- Holds the two side plates of a robot's track unit parallel, 50 mm apart between their inner faces.
- Plates: 2 mm stainless steel with 4.5 mm holes, their edges broken by 0.25 mm, so 5 mm wide at the face. An M4 x 10 screw comes through each, tightened to 1.5 N m.
- One spacer in eight also passes through a round 8.9 mm eye in a plastic track slider and keeps it from turning over. All are to be alike.
- Open to dust, grit and side knocks.
- Sixteen per robot, 3,200 a year, so every gram and every minute counts.

With 3,200 a year the spacer should come from stock bar with little cutting. It is 6061-T6 hexagon, 7 mm across flats, cut to 50 mm, faced and tapped at both ends, then anodised against the grit. A spanner holds it while the screws are tightened.

The slider's eye sets the size: 7 mm hexagon measures 8.1 mm across corners and passes the 8.9 mm hole. The next size, 8 mm, measures 9.2 mm and doesn't.

The M4 threads are 10 mm deep. The screw enters 8 mm, two diameters, and keeps 2 mm free at the tip.

At 1.5 N m a screw pulls about 1.9 kN. Between the end face's chamfered corners and the edge of the plate's hole about 15 mm² is left, so it carries roughly 120 MPa, which 6061-T6 takes.

The model, in CadQuery:

```python
"""Plate spacer."""

from math import cos, radians
import cadquery as cq

BREAK = 0.3  # edge break and lead-in of turned pieces
GAP = 50
SPACER_FLATS = 7
SPACER_TAP = 10
SPACER_THREAD = 4


def corners(flats):
    """A hexagon bar's size across its corners, and the chamfer that takes them down to just inside the flats."""
    d = flats / cos(radians(30))
    return d, round((d - flats) / 2 + 0.2, 1)


d, edge = corners(SPACER_FLATS)
end_radius = d / 2 - edge

# 45 degree cones from both ends, meeting well outside the bar
chamfers = (
    cq.Workplane("XZ")
    .polyline(
        [
            (0, -GAP / 2),
            (end_radius, -GAP / 2),
            (end_radius + GAP / 2, 0),
            (end_radius, GAP / 2),
            (0, GAP / 2),
        ]
    )
    .close()
    .revolve(360, (0, 0, 0), (0, 1, 0))
)

spacer = cq.Workplane("XY").polygon(6, d).extrude(GAP / 2, both=True).intersect(chamfers)

# countersunk blind thread in each end
for end in (">Z", "<Z"):
    spacer = (
        spacer.faces(end)
        .workplane()
        .cskHole(SPACER_THREAD, SPACER_THREAD + 2 * BREAK, 90, depth=SPACER_TAP)
    )

result = spacer
```
